High on a field robot's mast sits a wireless router in a plastic case, and its top edge needs a bumper against leaves and careless hands. That edge is flat for 138 mm across and 11 mm front to back; behind the flat, the case falls by 8 mm over the next 21 mm, and this slope narrows from 138 mm to 86 mm. The seam between the case's lid and its base runs across the flat, 5 to 6 mm from the front. The case must not be drilled, and its vents lie in the flat back below that slope. Nothing stands within 40 mm above it. The bumper sees sun and rain, and one is required each year.

Without holes in the router's case, the bumper has to be glued, so its underside copies the case: flat over the 11 mm top, then down the first 8 mm of the slope behind. This gives the glue a close joint; only the lip's last 3 mm run level, and stand up to 1.2 mm off the case. The glue goes behind the seam only, on 5 mm of the flat and 8 mm of the slope, because glue on both sides of the seam would lock the case shut. The lip over the slope stops the cap from sliding forward.

It is 116 mm long, which keeps it inside the 138 mm flat. Under the lip's back edge the slope is only 111 mm wide, so the lip overhangs it there by about 5 mm at the low end, which does no harm. Its height grows from 3 mm at one end to 20 mm at the other, in straight facets.

A single piece with a sloping underside and changing height is simplest as sintered PA12, with no mould to pay for. Nylon is tough enough to take knocks, and the part is solid, with no hollow to hold water. It is yellow, so people see the top of the router.

The part in build123d (millimetres):

```python
"""Router cap. A yellow bumper on the router's top edge.
Drawn in its place on the router: x runs back from the router's front face, y across from its middle, z up from its foot."""

from build123d import *

ROUTER_H = 224
X = Vector(1, 0, 0)
Y = Vector(0, 1, 0)


def outline(points, plane=Plane.XY, radius=0):
    """A closed sketch through (u, v) or (u, v, corner radius)."""
    with BuildSketch(plane) as sketch:
        with BuildLine():
            Polyline(*[p[:2] for p in points], close=True)
        make_face()
        for u, v, r in [(*p, radius)[:3] for p in points]:
            if r:
                fillet(sketch.vertices().sort_by_distance((u, v, 0))[0], r)
    return sketch.sketch


SIDEWAYS = Plane((0, 0, 0), X, -Y)  # for sketches in x and z; its normal points to -y

h = ROUTER_H
with BuildPart() as cap:
    loft([outline([(2, h), (13, h), (21, h - 3), (24, h - 3), (24, h - 1), (tip, h + high), (2, h + high)], SIDEWAYS.offset(-y)) for y, tip, high in ((-60, 17, 3), (-44, 18, 9), (56, 16, 20))], ruled=True)

result = cap.part
```
